This housing joins a robot's forearm to its tilting tool head. Origin on the tilt axis, which is y; x forward, z up.

- Forearm flange at x −576: 170 recess, twelve M12 on a 204 circle, 8 mm dowel on top.
- Head: y −108 to +100, sweeps radius 224 through ±130°; hub faces at y ±77; wider than these only within 23° of the tool axis, seen from the tilt axis: to ±83 from 86 mm out, to −108 from 94 and to +100 from 110.
- Crossed roller bearing 100 × 150 × 20 from y 89, seal 110 × 130 × 8; ball bearing 100 × 140 × 20 from y −94, seal 100 × 120 × 12.
- Oil-bathed gears, y 114 to 171. Shafts at x −156 and −284 need 55 mm pockets down to y 93, 0.4 low.
- Motor at x −382, face y 74, body toward −y: 108 square, pilot 80, M6 at ±41.
- Two 40 × 30 buffers at x −122, z ±49.
- Cables pass from forearm to the −y side.
- 235 kg, 500 ahead of the axis.
- 1,500 a year.

A hollow fork with an oil room on one side and a cable room on the other is a job for cores, so it is sand cast in ductile iron, with main walls of about 10 mm.

The cheeks differ because their work does. The left one is 68 mm deep and holds the gears and the crossed roller bearing, which takes thrust both ways. The right one is 25 mm deep, with a 12 mm floor, and its ball bearing carries only across the axis. The inner faces lie at −112 and +103, which clears the head by 4 and 3 mm. Bosses reach inward to ±80 to carry the seals close to the hubs.

At the forearm flange the payload makes 2.31 kN × 1.08 m = 2.5 kN m, or 4 kN on the worst of twelve screws.

A cast cradle backs the two buffers, so that the head's lug squeezes them against iron.

The part in CadQuery (millimetres):

```python
"""Wrist housing."""

import math
import cadquery as cq

STOCK = 3  # on the machined faces of castings
LEAD = 1  # lead-in of bores, spigots and shaft ends
WIDE_SLIP = 0.1
SEAT, WIDE_SEAT = 0.02, 0.06  # off the crossed roller bearing's bore, N7; off the ball bearing's, P7
ZERO_SEAT = (6, 7)
# Gears: module, teeth, shift, thin
SLOW_PINION, FAST_PINION, MOTOR_PINION = (4, 16, 0.3, 0.08), (2, 18, 0.4, 0.06), (1.5, 17, 0.3, 0.07)
BULL = {4: (4, 72, -0.3, 0.08), 5: (4, 62, -0.3, 0.08)}  # 1070 MPa on the flanks at rated torque, 620 in the roots at the peak
SLOW_WHEEL = {4: (2, 96, -0.4, 0.06), 5: (2, 110, -0.4, 0.06)}
FAST_WHEEL = {4: (1.5, 97, -0.3, 0.07), 5: (1.5, 114, -0.3, 0.07)}
TRAIN_ANGLES = {4: (15, 6, -105), 5: (180, 180, 180)}  # from each shaft to the next
GEAR_SPAN, GEAR_MOTOR = 57, 40  # between the shafts' bearings; from the inner bearings to the motor's seat
ECCENTRIC_BUSH, ECCENTRIC, BUSH_FLOOR = (55, 12), 0.4, 6
SHAFT_BEARING = (25, 47, 15)  # 32005
RIM = 20
WRIST_FLANGE = 228
WRIST_PILOT = 170
WRIST_BOLTS = (102, 12, 15)
WRIST_BACK = -576
WRIST_ROWS = [(-558, -108, 108, 108, 104), (-500, -118, 124, 111, 80), (-420, -126, 146, 120, 56), (-300, -128, 156, 134, 44), (-150, -128, 156, 143, 36)]
GEAR_5_AT = 114
LEFT_CHEEK = [(0, 0, 150), (-150, 0, 150), (-372, 0, 102)]
CHEEK_NOTCH = (18, 90)  # the left cheek's nose is bevelled above and below a land
RIGHT_CHEEK = [(0, 0, 148), (-150, 0, 148), (-432, 0, 99)]
FORK = (-112, 103, 80)  # inner faces of the cheeks; faces of the bearing bosses
FORK_GAP = [(200, FORK[0]), (-265, FORK[0]), (-330, -45), (-320, 35), (-205, FORK[1]), (200, FORK[1])]
CABLE_RIM = -140
CABLE_COVER_TOP = -168
COVER_POSTS = [(-160, 42), (-160, -42)]
FOAM = 3.2
CROSSED_BEARING, CROSSED_SEAT, GEAR_SEAL = (100, 150, 20), 89, (110, 130, 8)
RETAINER, RETAINER_BOLTS = (134, 186, 6), (84, 12, 15)
TILT_BEARING, TILT_SEAL = (100, 140, 20), (100, 120, 12)
TILT_LUG, BUFFER = (94, 136, -108, 38), (40, 30)  # from, to, side, half height
STOP_5 = (132, 118)  # the angle at which the lug meets a buffer, and where along the lug
MOTORS = {
    "Large": dict(side=184, bolt=76, screw=12, pilot=130),
    "Medium": dict(side=146, bolt=60, screw=10, pilot=110),
    "Small": dict(side=108, bolt=41, screw=6, pilot=80),
}
MOTOR_FLANGE = 14
MOTOR_SCREW = {12: 30, 10: 30, 6: 25}  # length for each thread
LOOP_CLIP = (-20, -120)
PLANES = {"x": "YZ", "y": "XZ", "z": "XY"}
PROFILE_PLANES = {"x": "YX", "y": "XY", "z": "XZ"}  # local y lies along the axis


def spot(axis, across, level):
    """The point at a level along an axis; across is (y, z), (x, z) or (x, y)."""
    u, v = across
    return cq.Vector(*{"x": (level, u, v), "y": (u, level, v), "z": (u, v, level)}[axis[-1]])


def sign(side):
    return -1 if side[0] == "-" else 1


def polar(radius, angle, centre=(0, 0)):
    return centre[0] + radius * math.cos(math.radians(angle)), centre[1] + radius * math.sin(math.radians(angle))


def ring(radius, count, first=0, centre=(0, 0)):
    return [polar(radius, first + 360 * k / count, centre) for k in range(count)]


def turned_points(points, angle, centre=(0, 0)):
    return [polar(math.hypot(u, v), angle + math.degrees(math.atan2(v, u)), centre) for u, v in points]


def inset(circles, by):
    return [(u, v, r - by) for u, v, r in circles]


def oblong(centre, length, width, radius):
    """The corner circles of a rounded rectangle."""
    return [(centre[0] + a * (length / 2 - radius), centre[1] + b * (width / 2 - radius), radius) for a, b in ((1, 1), (-1, 1), (-1, -1), (1, -1))]


def tangents(circles):
    """For each circle of an outline (anticlockwise), the angles at which its arc starts and ends."""
    leaves = [math.degrees(math.atan2(b[1] - a[1], b[0] - a[0]) - math.acos((a[2] - b[2]) / math.dist(a[:2], b[:2]))) for a, b in zip(circles, circles[1:] + circles[:1])]
    return [(start, start + (end - start) % 360) for start, end in zip(leaves[-1:] + leaves, leaves)]


def both_sides(circles):
    """An outline that passes a row of circles on one side and comes back on the other."""
    return circles + circles[-2:0:-1]


def belt_edges(circles):
    """The arcs of a belt, each followed by the line to the next."""
    arcs = [[cq.Vector(*polar(r, angle, (u, v))) for angle in (a, (a + b) / 2, b)] for (u, v, r), (a, b) in zip(circles, tangents(circles))]
    edges = []
    for arc, after in zip(arcs, arcs[1:] + arcs[:1]):
        edges += [cq.Edge.makeThreePointArc(*arc), cq.Edge.makeLine(arc[2], after[0])]
    return edges


def belt(circles):
    """A belt that is laid round circles (u, v, radius)."""
    return cq.Wire.assembleEdges(belt_edges(circles))


def outline(points, radius=0):
    """A polygon with rounded corners."""
    wire = cq.Wire.makePolygon([cq.Vector(*p) for p in points], close=True)
    return wire.fillet2D(radius, wire.Vertices()) if radius else wire


def laid(wire, axis, level):
    return wire.moved(cq.Plane.named(PLANES[axis[-1]], spot(axis, (0, 0), level)).location)


def slab(wire, axis, start, end):
    """An outline extruded along an axis, from one level to another."""
    return cq.Solid.extrudeLinear(laid(wire, axis, start), [], spot(axis, (0, 0), end - start))


def lofted(axis, sections):
    """A smooth loft through (outline, level) pairs."""
    return cq.Solid.makeLoft([laid(wire, axis, level) for wire, level in sections], False)


def revolved(profile, axis, centre=(0, 0)):
    """A closed profile of (radius, level) revolved about an axis."""
    plane = cq.Workplane(PROFILE_PLANES[axis[-1]], origin=spot(axis, centre, 0))
    return plane.polyline(profile).close().revolve(360, (0, 0, 0), (0, 1, 0)).val()


def drum(profile, axis, centre=(0, 0)):
    """A solid of revolution whose profile is closed along the axis."""
    return revolved([(0, profile[0][1]), *profile, (0, profile[-1][1])], axis, centre)


def rod(d, start, end, axis, centre=(0, 0)):
    return cq.Solid.makeCylinder(d / 2, abs(end - start), spot(axis, centre, min(start, end)), spot(axis, (0, 0), 1))


def boss(radius, foot, top, axis, centre):
    """A cast boss with 5 degrees of draft and a broken edge."""
    edge = math.copysign(1.5, top - foot)
    return drum([(radius + abs(top - foot) * 0.09, foot), (radius, top - edge), (radius - 1.5, top)], axis, centre)


def seats(side, points, top, steps):
    """Stepped round seats; steps: (diameter, level of the floor)."""
    up = sign(side)
    profile = [(steps[0][0] / 2, top), (steps[0][0] / 2, steps[0][1])]
    for (_, mouth), (d, floor) in zip(steps, steps[1:]):
        profile += [(d / 2 + LEAD, mouth), (d / 2, mouth - up * LEAD), (d / 2, floor)]
    return [drum(profile, side, p) for p in points]


def facing(side, circles, top, level, rim=0):
    """A flat face within an outline, or only a rim so wide."""
    face = slab(belt(circles), side, level, top)
    if rim:
        face = face.cut(slab(belt(inset(circles, rim)), side, level, top))
    return [face]


def spigot(side, centre, outside, d, top, level):
    """A face round a raised pilot."""
    r, up = d / 2, sign(side)
    above = top + up
    return [revolved([(r, level), (r, top - up * LEAD), (r - LEAD - 1, above), (outside / 2, above), (outside / 2, level)], side, centre)]


def holes(side, points, level, d, depth):
    return [rod(d, level, level - sign(side) * depth, side, p) for p in points]


def motor_bolts(size, centre=(0, 0)):
    return ring(MOTORS[size]["bolt"] * math.sqrt(2), 4, 45, centre)


def motor_seat(size, side, centre, level, wall):
    """Face, pilot bore and threads for a motor."""
    m, up = MOTORS[size], sign(side)
    corners = [(*p, 24) for p in ring((m["side"] / 2 - 21) * math.sqrt(2), 4, 45, centre)]
    return [
        facing(side, corners, level + up * 20, level),
        seats(side, [centre], level + up, [(m["pilot"] + 6, level), (m["pilot"], level - up * wall)]),
        holes(side, motor_bolts(size, centre), level, m["screw"], MOTOR_SCREW[m["screw"]] - MOTOR_FLANGE + 3),
    ]


def zero_seat(side, at, level):
    return holes(side, [at], level + sign(side), ZERO_SEAT[0], ZERO_SEAT[1] + 1)


def centres(a, b):
    return a[0] * (a[1] + b[1]) / 2


def train(axis):
    """Where the slow shaft, the fast shaft and the motor of axis 4 or 5 lie."""
    slow = polar(centres(BULL[axis], SLOW_PINION), TRAIN_ANGLES[axis][0])
    fast = polar(centres(SLOW_WHEEL[axis], FAST_PINION), TRAIN_ANGLES[axis][1], slow)
    return slow, fast, polar(centres(FAST_WHEEL[axis], MOTOR_PINION), TRAIN_ANGLES[axis][2], fast)


def pockets(axis):
    """Where the eccentric bushes lie: in the middle of their range, their throw stands across the line of centres."""
    return [polar(ECCENTRIC, toward + 90, at) for at, toward in zip(train(axis)[:2], TRAIN_ANGLES[axis])]


def along(circles, count, first=0.0):
    """Points at even steps round an outline, starting in the middle of its first arc."""
    edges = belt_edges(circles)
    lengths = [edge.Length() for edge in edges]
    points = []
    for k in range(count):
        way = (lengths[0] / 2 + sum(lengths) * (k + first) / count) % sum(lengths)
        for edge, length in zip(edges, lengths):
            if way <= length:
                break
            way -= length
        p = edge.positionAt(way / length)
        points.append((round(p.x, 1), round(p.y, 1)))
    return points


GEAR_5_RIM = GEAR_5_AT + GEAR_SPAN


def beside_lug(reach, gap):
    """The two points that lie so far along the tilt housing's lug and so far before its face, when it stands at either stop."""
    return [turned_points([(reach, k * (TILT_LUG[3] + gap))], k * STOP_5[0])[0] for k in (1, -1)]


BUFFERS_5 = beside_lug(STOP_5[1], BUFFER[0] / 2)


def wrist_skin():
    right, left, bosses = FORK
    motor = train(5)[2]
    gap = cq.Workplane(obj=slab(outline(FORK_GAP, 50), "z", -200, 200)).cut(rod(196, right, left, "y", motor))

    # the lug squeezes a buffer into the cradle
    upper, lower = zip(*(beside_lug(STOP_5[1] + along_lug, before) for along_lug, before in ((-24, 32), (24, 32), (24, 62))))
    cradle = cq.Workplane(obj=slab(outline([*upper, *lower[::-1]], 3), "y", right - 2, right + BUFFER[1] - 2))
    for at in BUFFERS_5:
        cradle = cradle.cut(rod(BUFFER[0] + 2, right - 3, 0, "y", at))

    wrist = (
        cq.Workplane(obj=lofted("x", [(belt(oblong(((a + b) / 2, 0), b - a, 2 * half, r)), x) for x, a, b, half, r in WRIST_ROWS]))
        .union(slab(belt(both_sides(LEFT_CHEEK)), "y", left - 10, GEAR_5_RIM + STOCK))
        .union(slab(belt(both_sides(RIGHT_CHEEK)), "y", right + 40, CABLE_RIM - STOCK))
        .cut(gap)
        .union(drum([(WRIST_PILOT / 2 + STOCK, WRIST_BACK - 6), (WRIST_PILOT / 2 + STOCK + 1, WRIST_BACK - STOCK), (WRIST_FLANGE / 2, WRIST_BACK - STOCK), (WRIST_FLANGE / 2, WRIST_BACK + 28), (100, WRIST_BACK + 44)], "x"))
        .union(drum([(108, left + 2), (102, bosses + 10), (86, bosses + 9), (83, bosses)], "y"))
        .union(drum([(90, right - 2), (83, -bosses)], "y"))
    )
    for at in train(5)[:2]:
        wrist = wrist.union(boss(38, left + 2, left - 18, "y", at))
    for k in (1, -1):
        wrist = wrist.cut(slab(outline([(126, left - 2), (152, left - 2), (152, left + 27)]), "z", k * CHEEK_NOTCH[0], k * CHEEK_NOTCH[1]))
    return wrist.union(cradle)


DOWEL = (8, 20)


def dowel_holes(side, points, level):
    return holes(side, points, level, DOWEL[0], DOWEL[1] / 2 + 1)


def shaft_seats(side, axis, shoulder, mouth):
    """Pockets for the eccentric bushes of the intermediate shafts."""
    bush, up = ECCENTRIC_BUSH[0], sign(side)
    return seats(side, pockets(axis), mouth + up * 6, [(bush + 8, mouth), (bush, shoulder - up * (SHAFT_BEARING[2] + BUSH_FLOOR))])


WRIST_DOWEL = [(0, WRIST_BOLTS[0])]
COVER_5_SCREWS = along(inset(both_sides(LEFT_CHEEK), RIM / 2), 26, 0.5)
COVER_5_DOWELS = along(inset(both_sides(LEFT_CHEEK), RIM / 2), 26)[::13]
CABLE_FLOOR, CHEEK_CLIP = FORK[0] - 12, (-262, -32)
TILT_SHOULDER, CROSSED_TOP = GEAR_5_AT - TILT_BEARING[2], CROSSED_SEAT + CROSSED_BEARING[2]
ZERO_5 = 28  # above the middle, where a pin passes the tool flange


def wrist_room():
    right, left, _ = FORK
    _, fast, motor = train(5)
    small = MOTORS["Small"]
    clear_of_gap = outline(FORK_GAP, 50).offset2D(10)[0]
    room = (
        cq.Workplane(obj=lofted("x", [(belt(oblong(((a + b) / 2, 0), b - a - 20, 2 * half - 20, r - 10)), max(x, WRIST_BACK + 36)) for x, a, b, half, r in WRIST_ROWS]))
        .cut(slab(clear_of_gap, "z", -200, 200))
        .union(rod(176, -150, 150, "y", motor))
        .intersect(rod(800, right, left - 2, "y", motor))
        .cut(slab(belt(oblong(motor, small["side"] + 2, small["side"] + 2, 20)), "y", GEAR_5_AT - GEAR_MOTOR - STOCK, left))
        .cut(rod(74, left - 18, left, "y", fast))
        .union(rod(152, WRIST_BACK - 30, WRIST_BACK + 50, "x"))
        .union(slab(belt(inset(both_sides(RIGHT_CHEEK), 18)), "y", CABLE_FLOOR, CABLE_COVER_TOP))
        .union(slab(belt([(*motor, 87.5), (RIGHT_CHEEK[2][0], 0, 76)]), "y", CABLE_FLOOR - 1, -70))
        .union(slab(belt(inset(both_sides(LEFT_CHEEK), RIM)), "y", GEAR_5_AT - 2, GEAR_5_RIM + 20))
        .union(rod(small["pilot"] - 2 * STOCK, 50, GEAR_5_AT, "y", motor))
        .union(rod(TILT_SEAL[1] - 2 * STOCK, CABLE_FLOOR - 1, GEAR_5_AT, "y"))
    )
    for at in COVER_POSTS:
        room = room.cut(rod(24, CABLE_FLOOR + 1, CABLE_RIM - 10, "y", at))
    return room


def wrist_features():
    """What the machining takes away."""
    motor = train(5)[2]
    bearing, seal = TILT_BEARING[1] - WIDE_SEAT, TILT_SEAL[1]
    return [
        # gear cover seat
        facing("+y", inset(both_sides(LEFT_CHEEK), -2), GEAR_5_RIM + 6, GEAR_5_RIM),
        # left bearing and seal, retainer screws
        seats("+y", [(0, 0)], GEAR_5_AT + 2, [(RETAINER[1] + 4, CROSSED_TOP), (CROSSED_BEARING[1] - SEAT, CROSSED_SEAT), (GEAR_SEAL[1], FORK[2] - 2)]),
        holes("+y", ring(*RETAINER_BOLTS), CROSSED_TOP, 6, 12),
        shaft_seats("+y", 5, GEAR_5_AT, GEAR_5_AT - 4),
        # right bearing and seal
        seats("-y", [(0, 0)], CABLE_FLOOR - 4, [(bearing + 10, CABLE_FLOOR + 2), (bearing, -TILT_SHOULDER), (seal, -FORK[2] + 2)]),
        # cable cover seat and posts
        facing("-y", inset(both_sides(RIGHT_CHEEK), -2), CABLE_RIM - 6, CABLE_RIM + FOAM, 30),
        seats("-y", COVER_POSTS, CABLE_RIM - 6, [(30, CABLE_RIM)]),
        zero_seat("+x", (-118, ZERO_5), 145),
        *motor_seat("Small", "-y", motor, GEAR_5_AT - GEAR_MOTOR, 12),
        # flange and pilot
        spigot("-x", (0, 0), WRIST_FLANGE + 6, WRIST_PILOT - WIDE_SLIP, WRIST_BACK - 6, WRIST_BACK),
        # gear cover screws
        holes("+y", COVER_5_SCREWS, GEAR_5_RIM, 8, 19),
        dowel_holes("+y", COVER_5_DOWELS, GEAR_5_RIM),
        # cable cover screws
        holes("-y", COVER_POSTS, CABLE_RIM, 8, 17),
        # These buffer threads pass the cheek; their screws go in with thread sealant, which is not drawn
        holes("-y", BUFFERS_5, CABLE_FLOOR, 8, 13),
        # clip screws
        holes("-y", [CHEEK_CLIP, LOOP_CLIP], CABLE_FLOOR, 6, 13),
        # flange screws
        holes("-x", ring(*WRIST_BOLTS), WRIST_BACK, 12, 21),
        dowel_holes("-x", WRIST_DOWEL, WRIST_BACK),
    ]


blank = wrist_skin().cut(wrist_room())

piece = blank.val()
for tools in wrist_features():
    piece = piece.cut(*tools)

result = cq.Workplane(obj=piece.clean())
```
